- Job: a bracket that tows the moving end of a cable chain along with a machine's saddle.
- Saddle: a vertical rear edge with two M8 threads, 60 mm apart on a level line. A 1.5 mm cover sheet lies flat on the edge, and the bracket's screws pass through it. The datum is midway between the threads, on the sheet's outer face, where the bracket bears.
- Chain: its end bracket is 110 mm wide. Its top lies 87 mm below the datum and its middle 38 mm behind the face. It is held by two M5 screws, 15 mm to either side of the datum, with nuts on top.
- Load: about 150 N down from chain and leads, and the same sideways when the saddle starts or stops.
- Room: free behind the saddle, except that leads rise from 70 mm left of the datum onward.
- Setting: damp, behind covers. 60 a year.

An L of S235 does it: one leg bears on the saddle's edge, with the cover sheet between, and the other reaches back over the chain. It is laser-cut from 8 mm plate, folded once with a 10 mm inside radius, and painted. Hung 38 mm out, 150 N bends the 90 mm wide foot with 5.7 N m, or 6 MPa, so strength is no concern.

The foot is 105 mm long. The chain's far edge lies 93 mm back, so the foot covers it. The upright leg ends 10 mm above the M8 screws.

A bend in plate this thick doesn't land to a tenth, and that error would go straight into the 87 mm between saddle and chain. All four holes are therefore drilled in a jig after folding, 9 mm for the M8 and 5.5 mm for the M5 screws.

The part in FreeCAD (millimetres):

```python
"""X chain arm. Its origin lies on the bearing face, 87 below the datum and level with the chain's top; +y points away from the saddle."""

import math

import FreeCAD as App
import Part
from FreeCAD import Vector

DOWN = Vector(0, 0, -1)
FRONT = Vector(0, -1, 0)
SIDES = (-1, 1)
CLEAR = {3: 3.4, 4: 4.5, 5: 5.5, 6: 6.6, 8: 9, 10: 11, 12: 13.5, 16: 17.5}
SKIN = 1.5  # the cover sheet between the saddle's edge and the arm
WALL_Z = 860
GUIDE_H = 36
PINION_DROP = 70
MOTOR_PLATE_T = 11
SEAT_DEPTH = 4
SEAT_Z = WALL_Z - SEAT_DEPTH
BEAM_Y = 1137
BEAM_D = 250
BEAM_H = 300
CARRIAGE_T = 24
CARRIAGE_Z = SEAT_Z + GUIDE_H
BEAM_FOOT_T = 25
BEAM_Z = CARRIAGE_Z + CARRIAGE_T + BEAM_FOOT_T
BEAM_FRONT = BEAM_Y - BEAM_D / 2
BEAM_TOP = BEAM_Z + BEAM_H
SEAT_T = 8.5
RACK_SEAT_T = 8.5
SADDLE_BACK = BEAM_FRONT - SEAT_T - GUIDE_H
TOP_T = 19
TOP_D = 343
TOP_Z = BEAM_TOP + RACK_SEAT_T + 1 + PINION_DROP - MOTOR_PLATE_T - TOP_T
CHAIN_SCREWS = (15, 45)
CHAIN_R = 130
TRAY_T = 3
CHAIN_OFF = 88
X_TRAY_Z = 950
X_CHAIN_TOP = X_TRAY_Z + TRAY_T + 2 * CHAIN_R
ARM_T = 8
ARM_R = 10
ARM_W = 90
ARM_SCREW = 30
ARM_FOOT = 90
X_ARM_Y = SADDLE_BACK + TOP_D + SKIN


def drill(d, depth, way, points):
    """Cutters for holes entered from way."""
    return [Part.makeCylinder(d / 2, depth, Vector(*p), -way) for p in points]


def folded(height, foot, t, radius, x):
    """Section of a bent sheet at x: its outer faces lie on y = 0 and z = 0."""
    c = radius + t  # centre of the bend, in y and z
    outer = c - c * math.sqrt(0.5)
    inner = c - radius * math.sqrt(0.5)

    def line(a, b):
        return Part.LineSegment(Vector(x, *a), Vector(x, *b)).toShape()

    def arc(a, b, c):
        return Part.Arc(Vector(x, *a), Vector(x, *b), Vector(x, *c)).toShape()

    return Part.Face(Part.Wire([
        line((0, height), (0, c)),
        arc((0, c), (outer, outer), (c, 0)),
        line((c, 0), (foot, 0)),
        line((foot, 0), (foot, t)),
        line((foot, t), (c, t)),
        arc((c, t), (inner, inner), (t, c)),
        line((t, c), (t, height)),
        line((t, height), (0, height)),
    ]))


def chain_arm(height, foot, chain_screws):
    """Hangs from the edge of a plate and holds a chain's moving end under its foot, which points to +y."""
    arm = folded(height + 10, foot, ARM_T, ARM_R, -ARM_W / 2).extrude(Vector(ARM_W, 0, 0))
    holes = drill(CLEAR[8], ARM_T, FRONT, [(s * ARM_SCREW, 0, height) for s in SIDES])
    holes += drill(CLEAR[5], ARM_T, DOWN, [(x, y, 0) for x, y in chain_screws])
    return arm.cut(holes)


across = BEAM_Y + BEAM_D / 2 + CHAIN_OFF - X_ARM_Y

result = chain_arm(TOP_Z + TOP_T / 2 - X_CHAIN_TOP, ARM_FOOT + 15, [(u - ARM_SCREW, across) for u in CHAIN_SCREWS])
Part.show(result)
```
